- Houses a quarter-turn ball valve between a vacuum manifold and the pump hose. Datum: ball centre; x runs toward the hose, z up the stem.
- Ball 15 mm. Seat, 13 mm across, backed at x = 7.8.
- End cap enters from −x: M20 × 1, its 18.5 mm nose stopping at x = −5.5.
- Stem 6 mm; its packing, 8.25 mm across, rests at z = 9. An M9 × 0.75 gland ends at z = 19.2.
- The lever's hub has 7 mm radius. Its stop edges run 3.5 mm off the stem's axis, out to 10.5 mm, at z = 19.5 to 22. They must stop it over 90°, with about 190 N.
- Hose: 10 mm bore, 16 mm outside, clamp 9 mm wide.
- Passage at least 6 mm. Vacuum, resin vapour.
- 3,000 a year.

A barrel, an upright neck, a stop and a hose tail in one piece would waste much bar. They all lie on one plane, so the body is hot forged in brass CW617N with its parting there, then turned along x and machined in the neck.

The mouth is 23 mm across, leaving 1.5 mm outside the M20 thread. A step at x = −5.5 stops the end cap metal to metal, so machined lengths set the squeeze on the seats.

The lever stop is a post 7 mm wide, beginning 8.2 mm from the stem's axis and so clearing the hub by 1.2 mm. A web ties it to the neck up to z = 17.5. Only 4.5 mm stands free, and 190 N bends it with about 21 MPa. Its edges have 4° of draft along the pull, while the two stop faces stay flat.

The tail has three 11 mm crests on a 10 mm root, which stretch the hose by a tenth. Its 7 mm bore leaves 1.5 mm of wall under the clamp.

The model, in FreeCAD:

```python
"""Pump valve body."""

import math

import FreeCAD as App
import Part
from FreeCAD import Vector

CAP_D = 20
CAP_CORE = 19
GLAND_D = 9
GLAND_CORE = 8.25
BODY_D, MOUTH_D, MOUTH_X, STEP_X, NOSE_X, NOSE_CHAMFER = 21.5, 23, -15, -4.5, 12, 1.5
NECK_D, NECK_Z = 12, 18
POST_IN, POST_OUT, POST_W, WEB_W = 8.2, 12, 7, 6
CAVITY_D, CAVITY_X, CAP_STEP_X, CAP_TAPPED = 15.5, 6, -5.5, 7.9
POCKET_D = 13
SEAT_BACK = 7.8
BOX_Z = 9
STEM_BORE = 6.1
GLAND_TAPPED = 5
BARB_D, BARB_ROOT, BARB_L, BARB_PITCH, BARB_BORE = 11, 10, 24.5, 6, 7
LEVER_Z = 19.5
LEVER_T = 2.5
ALONG_X = Vector(1, 0, 0)


def half_section(points):
    """Closed outline of (radius, place along the axis), ready to revolve."""
    corners = [Vector(x, r, 0) for r, x in points]
    return Part.Face(Part.makePolygon(corners + corners[:1]))


def barb(root):
    """Outline of a tail for 10 mm hose, from its root to its tip."""
    tip, points = root + BARB_L, [(BARB_ROOT / 2, root)]
    for k in (3, 2, 1):
        crest = tip - 1 - k * BARB_PITCH
        points += [(BARB_ROOT / 2, crest - 0.6), (BARB_D / 2, crest)]
    return points + [(BARB_ROOT / 2 - 0.3, tip)]


MOUTH_CHAMFER = [(MOUTH_D / 2 - 0.5, MOUTH_X), (MOUTH_D / 2, MOUTH_X + 0.5)]
BODY_OUTLINE = [(MOUTH_D / 2, MOUTH_X), (MOUTH_D / 2, STEP_X - 0.8), (BODY_D / 2, STEP_X), (BODY_D / 2, NOSE_X - NOSE_CHAMFER)]
BODY_INSIDE = [(CAP_CORE / 2, CAP_STEP_X), (CAVITY_D / 2, CAP_STEP_X), (CAVITY_D / 2, CAVITY_X), (POCKET_D / 2, CAVITY_X), (POCKET_D / 2, SEAT_BACK)]


def drafted_block(near, far, top, width):
    """Upright block, widest in outline at y = 0, with 4 degrees of draft to either side."""
    inset = width / 2 * math.tan(math.radians(4))
    sections = []
    for y, d in ((-width / 2, inset), (0, 0), (width / 2, inset)):
        corners = [
            Vector(-far + d, y, d),
            Vector(-near - d, y, d),
            Vector(-near - d, y, top - d),
            Vector(-far + d, y, top - d),
        ]
        sections.append(Part.makePolygon(corners + corners[:1]))
    return Part.makeLoft(sections, True, True)


def valve_form(end):
    """Barrel that runs on into the given outline, with the neck, the stop post and its web."""
    barrel = half_section([(0, MOUTH_X), *BODY_OUTLINE, *end]).revolve(Vector(0, 0, 0), ALONG_X, 360)
    form = barrel.fuse(Part.makeCylinder(NECK_D / 2, NECK_Z))
    for near, far, top, width in ((POST_IN, POST_OUT, LEVER_Z + LEVER_T, POST_W), (0, POST_IN + 1, NECK_Z - 0.5, WEB_W)):
        form = form.fuse(drafted_block(near, far, top, width))
    return form.removeSplitter()


def valve_room():
    """What is machined away: the mouth's chamfer, and behind it the cap thread, ball cavity, seat pocket and stuffing box."""
    tapped, gland = MOUTH_X + CAP_TAPPED, NECK_Z - GLAND_TAPPED
    chamfer = half_section([*MOUTH_CHAMFER, (MOUTH_D / 2 + 1, MOUTH_X)])
    inside = half_section([(0, MOUTH_X), (CAP_D / 2, MOUTH_X), (CAP_D / 2, tapped), (CAP_CORE / 2, tapped), *BODY_INSIDE, (0, SEAT_BACK)])
    room = inside.revolve(Vector(0, 0, 0), ALONG_X, 360)
    bores = [
        Part.makeCylinder(d / 2, NECK_Z - floor, Vector(0, 0, floor))
        for d, floor in ((STEM_BORE, 0), (GLAND_CORE, BOX_Z), (GLAND_D, gland))
    ]
    return room.multiFuse([chamfer.revolve(Vector(0, 0, 0), ALONG_X, 360), *bores]).removeSplitter()


body = valve_form([(BODY_D / 2 - NOSE_CHAMFER, NOSE_X), *barb(NOSE_X), (0, NOSE_X + BARB_L)])
body = body.cut(valve_room())
body = body.cut(Part.makeCylinder(BARB_BORE / 2, NOSE_X + BARB_L - MOUTH_X, Vector(MOUTH_X, 0, 0), ALONG_X))

result = body.removeSplitter()
Part.show(result)
```
